- Keeps stones that would jam a slurry pump inside the auger's hood. Stones of 38 mm must pass.
- Datum: the auger's axis. The hood is a 4 mm shell, 120 mm in inner radius, with a window 144 mm wide and 76° round. The window's middle is halfway along the hood and 8° above straight back, which is 172° round from straight ahead by way of the top.
- Four M8 nuts are welded outside the hood, 102 mm to each side of the window's middle and 28° above and below it.
- Paddles sweep past at 100 mm radius, driven with up to 300 N m. They may strike a stone against this part. They reach 45 mm to each side of the window's middle; from 66 mm outward, the auger's flights sweep past at 95 mm radius.
- The pump's outlet behind is 76 mm in bore.
- Sand scours it constantly, so crews must be able to change it through the hood's mouth, with the auger out.
- 60 a year.

Since it will wear out before the hood, the grille is a separate plate that screws in from inside. It is laser-cut from 8 mm wear steel of 450 HB and rolled to lie against the hood at 120 mm radius. That leaves 12 mm to the paddles.

Nine openings, 39 mm square on the inner face, pass a 38 mm stone. They widen outward, so a stone that enters doesn't wedge. Together they open 13,700 mm², three times the outlet's bore.

The webs are 8 mm wide. A stone struck by a paddle's tip brings 300 / 0.1 = 3 kN onto one. Held at both ends over 39 mm, it sees about 170 MPa, which this steel takes easily.

The plate is 236 mm wide and covers 92°, so it overlaps the window on all sides and reaches the four nuts. The screws lie beyond the paddles, where the flights pass 17 mm off the plate. They are countersunk so that stones which the flights push along don't catch on their heads.

CAD program (build123d, mm):

```python
"""Grille."""

import math
from itertools import pairwise
from build123d import *

SIDES = (-1, 1)  # near, far
Y = Vector(0, 1, 0)
Z = Vector(0, 0, 1)
CLEAR = {3: 3.2, 5: 5.5, 6: 6.6, 8: 9, 10: 11, 12: 13, 20: 21}
DRILL_POINT = 118
HOOD_R = 124
HOOD_T = 4
GRILLE_MESH, GRILLE_WEB, GRILLE_ROWS, GRILLE_COLUMNS, GRILLE_ANGLE = 39, 8, 3, 3, 172
GRILLE_R = HOOD_R - HOOD_T
GRILLE_T = 8
GRILLE_W = 236
GRILLE_ARC = 92
GRILLE_SCREWS = (102, 28)


def at(point, z=Z, x=None):
    """The place whose origin is point and whose axes are z and x."""
    return Location(Plane(origin=point, x_dir=x, z_dir=z))


def polar(r, angle, centre=(0, 0)):
    return (centre[0] + r * math.cos(math.radians(angle)), centre[1] + r * math.sin(math.radians(angle)))


CUT = Mode.SUBTRACT


def half_section(*corners):
    """Half the section of a round piece: corners are (diameter, z) or (diameter, z, chamfer)."""
    points, outline = [Vector(c[0] / 2, c[1]) for c in corners], []
    for k, (corner, p) in enumerate(zip(corners, points)):
        neighbours = (points[k - 1], points[(k + 1) % len(points)])
        outline += [p + (q - p).normalized() * corner[2] for q in neighbours] if len(corner) > 2 else [p]
    with BuildSketch(Plane.XZ) as section:
        with BuildLine():
            Polyline(*outline, close=True)
        make_face()
    return section.sketch


def outline(*corners, mode=Mode.ADD):
    """A polygon through corners, whichever way they run."""
    turn = sum(a[0] * b[1] - b[0] * a[1] for a, b in pairwise([*corners, corners[0]]))
    Polygon(*(corners if turn > 0 else corners[::-1]), align=None, mode=mode)


def hole(start, along, d, depth, **more):
    """A drilled hole; depth is that of the full diameter."""
    return {"at": Vector(start), "along": Vector(along).normalized(), "d": d, "depth": depth, **more}


def drill_point(d):
    return d / 2 / math.tan(math.radians(DRILL_POINT / 2))


def drill(holes):
    for h in holes:
        point = drill_point(h["d"])
        wide, deep, lead = h.get("tap", h.get("ream", h["d"])), h.get("tap_depth", h["depth"]), h.get("lead", 0)
        mouth = [(h["countersink"] + 2 * lead, -lead), (wide, (h["countersink"] - wide) / 2)] if "countersink" in h else [(wide, -lead)]
        floor = [(wide, deep), (h["d"], deep)] if deep < h["depth"] else []
        cutter = half_section((0, -lead), *mouth, *floor, (h["d"] if floor else wide, h["depth"]), (0, h["depth"] + point))
        add(at(h["at"], h["along"]) * Solid.revolve(cutter.face(), 360, Axis.Z), mode=CUT)


def sector(angle, arc):
    """A wedge from the auger's axis, whose cut is square to a shell that is rolled about it."""
    outline((0, 0), *(polar(2 * HOOD_R, angle + k * arc / 2) for k in (-1, 0, 1)))


def round_hood(r, angle, y):
    """A place on a shell about the auger's axis; z points out."""
    u, w = polar(1, angle)
    return at((r * u, y, r * w), (u, 0, w), Y)


GRILLE_SEATS = [round_hood(GRILLE_R - GRILLE_T, GRILLE_ANGLE + e * GRILLE_SCREWS[1], s * GRILLE_SCREWS[0]) for s in SIDES for e in SIDES]
GRILLE_HOLES = [hole(seat.position, seat.z_axis.direction, CLEAR[8], GRILLE_T + 1, countersink=2.24 * 8, lead=1) for seat in GRILLE_SEATS]


def grille_blank():
    inner, pitch = GRILLE_R - GRILLE_T, GRILLE_MESH + GRILLE_WEB
    mesh, step = 2 * math.degrees(math.asin(GRILLE_MESH / 2 / inner)), math.degrees(pitch / inner)
    with BuildPart() as grille:
        with BuildSketch(Plane.XZ):
            sector(GRILLE_ANGLE, GRILLE_ARC)
            Circle(GRILLE_R, mode=Mode.INTERSECT)
            Circle(inner, mode=CUT)
        extrude(amount=GRILLE_W / 2, both=True)
        with BuildSketch(*[Plane.XZ.offset((k - (GRILLE_COLUMNS - 1) / 2) * pitch) for k in range(GRILLE_COLUMNS)]):  # the holes widen toward the pump
            for k in range(GRILLE_ROWS):
                outline(*(polar(r, GRILLE_ANGLE + (k - (GRILLE_ROWS - 1) / 2) * step + s * mesh / 2) for r, s in ((inner / 2, -1), (2 * inner, -1), (2 * inner, 1), (inner / 2, 1))))
        extrude(amount=GRILLE_MESH / 2, both=True, mode=CUT)
    return grille.part


with BuildPart() as grille:
    add(grille_blank())
    drill(GRILLE_HOLES)

result = grille.part
```
